Each ball screw of a small mill ends in a coupling, and a bracket must hold the customer's motor over it and also clamp the screw's bearings. Measured from the bearing housing's face along the screw, the housing is 56 mm square with four M4 threads on a 47.14 mm square and a 26 mm bore, in which the shimmed outer ring lies 2 mm deep; the coupling, 20 mm in diameter, spans 17 to 42 mm and its clamp screws must be reached. The motor is a NEMA 23 (pilot 38.1, four M5 on 47.14 mm) with 0.8 N m, the screw can push 1.1 kN outwards through the bearings, and 120 brackets are needed a year.

Pilot and bearing bore must line up through one piece, so I mill a cage from 6061-T6, 56 mm square and 52 high. A 2 mm spigot enters the housing's bore, centres the bracket and pinches the bearings' outer rings through the shim. The outward thrust goes into four M4 screws, 275 N each.

The 7 mm flange and the 6 mm motor plate are joined by a wall round a 38.15 mm bore. Windows 20 mm wide, from 11 to 45 mm, open all four sides to the whole coupling.

The motor's and the housing's holes lie on the same square, one above the other. I cut the cage's corners back so that the M4 heads go in from the side; before the motor is fitted, their 3 mm key reaches them through the plate's M5 threads.

The model, in build123d:

```python
"""Motor bracket."""

from dataclasses import dataclass
from build123d import *

DOWN = (0, 0, -1)
CUT = Mode.SUBTRACT
LEAD_IN = 0.5  # chamfer of seats and spigots
PITCH = {2.5: 0.45, 3: 0.5, 4: 0.7, 5: 0.8, 8: 1.25, 10: 1.5}
CLEARANCE = {3: 3.4, 4: 4.5, 5: 5.5, 8: 9}
COUNTERBORE = {3: 6, 4: 8, 5: 9.5, 8: 14}
COUNTERSINK = {3: 6.72}  # ISO 10642


@dataclass
class Holes:
    """A pattern of like holes. kind: tap, clear (for a screw), ream or drill; at: their mouths; way: into the metal."""
    kind: str
    size: float
    way: tuple
    at: list
    depth: float
    sink: float = 0  # counterbore depth
    countersunk: bool = False
    through: bool = False
    fine: float = 0  # pitch, if not coarse
    fit: float = 0  # what the reamer is over size

    @property
    def pitch(self):
        return self.fine or PITCH[self.size]

    @property
    def drill(self):
        if self.kind == "tap":
            return round(self.size - self.pitch + 0.01, 1)
        return CLEARANCE[self.size] if self.kind == "clear" else self.size - 0.2 * (self.kind == "ream")

    @property
    def drill_depth(self):
        if self.through or self.kind in ("clear", "drill"):
            return self.depth
        return self.depth + (3 * self.pitch if self.kind == "tap" else 1)


def both(v):
    return (-v, v)


def square_of(side):
    return [(a, b) for a in both(side / 2) for b in both(side / 2)]


NEMA23_PITCH, NEMA23_PILOT = 47.14, 38.15  # NEMA 23 flange, pilot 38.1
FIXED_D = 26
FIXED_W = 8
BLOCK_SIDE = 56
BLOCK_R = 4
BLOCK_L = 20
BLOCK_LIP = 1.8
BLOCK_OPENING = 22
SHIM_T = 0.2
SHIM_Z = BLOCK_LIP + 2 * FIXED_W
SPIGOT_D, SPIGOT_L = FIXED_D - 0.04, BLOCK_L - (SHIM_Z + SHIM_T)
BRACKET_H, BRACKET_FLANGE, BRACKET_PLATE, BRACKET_FACET, BRACKET_CHAMFER = 52, 7, 6, 14.5, 0.8
WINDOW_W, WINDOW_Z, WINDOW_R = 20, (11, 45), 3.5
BRACKET_MOTOR_TAPS = Holes("tap", 5, DOWN, [(x, y, BRACKET_H) for x, y in square_of(NEMA23_PITCH)], BRACKET_PLATE, through=True)
BRACKET_SCREWS = Holes("clear", 4, DOWN, [(x, y, BRACKET_FLANGE) for x, y in square_of(NEMA23_PITCH)], BRACKET_FLANGE)


def slab(x, y, z, radius=0, about=Axis.Z):
    """A box between limits, with its edges along one axis rounded."""
    x, y, z = sorted(x), sorted(y), sorted(z)
    with BuildPart() as box:
        with Locations((x[0], y[0], z[0])):
            Box(x[1] - x[0], y[1] - y[0], z[1] - z[0], align=Align.MIN)
        if radius:
            fillet(box.edges().filter_by(about), radius)
    return box.part


def turned(*outline):
    """A body of revolution about z through (diameter, z) points."""
    with BuildPart() as body:
        with BuildSketch(Plane.XZ):
            Polygon(*[(d / 2, z) for d, z in outline], align=None)
        revolve(axis=Axis.Z)
    return body.part


def seat(diameter, depth):
    """A bore with its lead-in, from z = 0 down."""
    return turned((0, -depth), (diameter, -depth), (diameter, -LEAD_IN), (diameter + 2 * LEAD_IN, 0), (0, 0))


def facing(point, way):
    """The place at a point whose z axis points that way."""
    return Plane(origin=point, z_dir=way).location


def drill(*patterns):
    """Cuts hole patterns from the part being built."""
    for holes in patterns:
        wide = holes.drill if holes.kind == "clear" else holes.size + holes.fit
        outline = [(0, 0), (wide, 0)]
        if holes.sink:
            outline = [(0, 0), (COUNTERBORE[holes.size], 0), (COUNTERBORE[holes.size], holes.sink), (wide, holes.sink)]
        if holes.countersunk:
            outline = [(0, 0), (COUNTERSINK[holes.size], 0), (wide, (COUNTERSINK[holes.size] - wide) / 2)]
        outline.append((wide, holes.depth))
        if holes.drill_depth > holes.depth:
            outline += [(holes.drill, holes.depth), (holes.drill, holes.drill_depth)]
        hole = turned(*outline, (0, holes.drill_depth))
        with Locations(*[facing(mouth, holes.way) for mouth in holes.at]):
            add(hole, mode=CUT)


with BuildPart() as bracket:
    with BuildSketch():
        RectangleRounded(BLOCK_SIDE, BLOCK_SIDE, BLOCK_R)
    extrude(amount=BRACKET_H)
    chamfer(bracket.edges().group_by(Axis.Z)[-1], BRACKET_CHAMFER)
    with BuildSketch(Plane.XY.offset(BRACKET_FLANGE)):  # the cage's corners are cut back for the screw heads
        with Locations(*square_of(BLOCK_SIDE)):
            RegularPolygon(BRACKET_FACET, 4)
    extrude(amount=BRACKET_H - BRACKET_FLANGE - BRACKET_PLATE, mode=CUT)
    add(turned((0, -SPIGOT_L), (SPIGOT_D - 2 * LEAD_IN, -SPIGOT_L), (SPIGOT_D, LEAD_IN - SPIGOT_L), (SPIGOT_D, 0), (0, 0)))
    with Locations((0, 0, BRACKET_H)):
        add(seat(NEMA23_PILOT, BRACKET_H - BRACKET_FLANGE), mode=CUT)
        Hole(BLOCK_OPENING / 2)
    add(slab(both(WINDOW_W / 2), both(BLOCK_SIDE), WINDOW_Z, WINDOW_R, Axis.Y), mode=CUT)
    add(slab(both(BLOCK_SIDE), both(WINDOW_W / 2), WINDOW_Z, WINDOW_R, Axis.X), mode=CUT)
    drill(BRACKET_MOTOR_TAPS, BRACKET_SCREWS)

result = bracket.part
```
